A camera window on a patrol robot is wiped by a rubber strip, and this arm swings it. The motor's shaft, 3 mm with a flat, stands 7 mm out of the faceplate. The window, 48 mm across and flush with the plate, has its centre 36 mm from the shaft. The strip is 40 x 7.4 x 1 mm, is glued on edge to the arm's flank from 17 to 57 mm out, and must press 0.4 mm onto the glass. The arm sweeps 100° and must stop 3° beyond each end on a fixed 2 mm pin, which stands 2.7 mm high, 4.8 mm from the shaft and 50° round from the parked arm. The motor gives 0.3 N m at most. A hood's edge allows 9 mm ahead of the plate. Splashes; 100 a year.

The strip sets the arm's height: 7.4 mm of rubber pressed by 0.4 puts the arm's top 7 mm above the plate. The arm is milled from 6061 flat bar.

Its hub is 14 mm across and 6 high and runs 1 mm clear of the plate. The arm itself is only the upper 3 mm, 7 wide, and ends 61 mm from the shaft, so the rubber has 4 mm below it in which to bend. At 0.3 N m the arm's root sees 12 MPa.

The stop hides under the hub: an arc slot 2.5 mm wide and 2 deep, with its centre line 100° long. The 2 mm pin has 0.25 mm to spare at each end, which at 4.8 mm radius is the 3° of overrun. At full torque the pin pushes with 62 N, about 18 MPa on the slot's end.

An M3 set screw bears on the shaft's flat. It enters opposite the arm, away from the slot. R4 fillets blend arm and hub.

CAD program (CadQuery, mm):

```python
"""Wiper arm, pointing along +y from the shaft's axis; z = 0 is the hub's underside, 1 mm ahead of the faceplate, and z runs away from the plate."""

import math

import cadquery as cq

PITCH = {1.6: 0.35, 3: 0.5, 4: 0.7, 5: 0.8, 6: 1, 6.35: 1.27, 8: 1.25, 16: 1.5, 22: 1}
CORE = {3: 2.5, 4: 3.3, 5: 4.2, 6: 5, 8: 6.8, 16: 14.5}
WIPER_L = 61
WIPER_W = 7
WIPER_T = 3
WIPER_HUB = (14, 6)
WIPER_SWEEP = 100
WIPER_SHAFT = 3
WIPER_PIN_R = 4.8
WIPER_PIN_ANGLE = 140
WIPER_SLOT = (2.5, 2)


def tapped(d, depth, origin, plane):
    """Blind threads under a plane, drilled three pitches deeper."""
    face = cq.Workplane(plane, origin=origin)
    threads = face.circle(d / 2).extrude(-depth)
    core = cq.Workplane(plane, origin=origin).circle(CORE[d] / 2).extrude(-depth - 3 * PITCH[d])
    return threads, core


def arc_slot(r, start, end, width, z0, z1):
    """The way of a stop pin about z, between two angles."""

    def at(radius, angle, along=0):
        a = math.radians(angle)
        return (
            radius * math.cos(a) - along * math.sin(a),
            radius * math.sin(a) + along * math.cos(a),
        )

    middle = (start + end) / 2
    inner, outer = r - width / 2, r + width / 2
    return (
        cq.Workplane("XY", origin=(0, 0, z0))
        .moveTo(*at(outer, start))
        .threePointArc(at(outer, middle), at(outer, end))
        .threePointArc(at(r, end, width / 2), at(inner, end))
        .threePointArc(at(inner, middle), at(inner, start))
        .threePointArc(at(r, start, -width / 2), at(outer, start))
        .close()
        .extrude(z1 - z0)
    )


blade = (
    cq.Workplane("XY", origin=(0, 0, WIPER_HUB[1] - WIPER_T))
    .center(0, WIPER_L / 2)
    .slot2D(WIPER_L, WIPER_W, 90)
    .extrude(WIPER_T)
)
arm = (
    cq.Workplane("XY", origin=(0, 0, WIPER_HUB[1] - WIPER_T))
    .circle(WIPER_HUB[0] / 2)
    .extrude(WIPER_T)
    .union(blade)
    .edges("|Z")
    .edges(cq.selectors.BoxSelector((-WIPER_W, 1, 0), (WIPER_W, WIPER_HUB[0], WIPER_HUB[1])))
    .fillet(4)
)
arm = arm.union(cq.Workplane("XY").circle(WIPER_HUB[0] / 2).extrude(WIPER_HUB[1]))
arm = arm.cut(cq.Workplane("XY").circle(WIPER_SHAFT / 2).extrude(WIPER_HUB[1]))
arm = arm.cut(
    arc_slot(WIPER_PIN_R, WIPER_PIN_ANGLE - WIPER_SWEEP, WIPER_PIN_ANGLE, WIPER_SLOT[0], 0, WIPER_SLOT[1])
)
threads, core = tapped(3, WIPER_HUB[0] / 2 + 1, (0, -WIPER_HUB[0] / 2, WIPER_HUB[1] / 2), "XZ")
arm = arm.cut(threads).cut(core)

result = arm
```
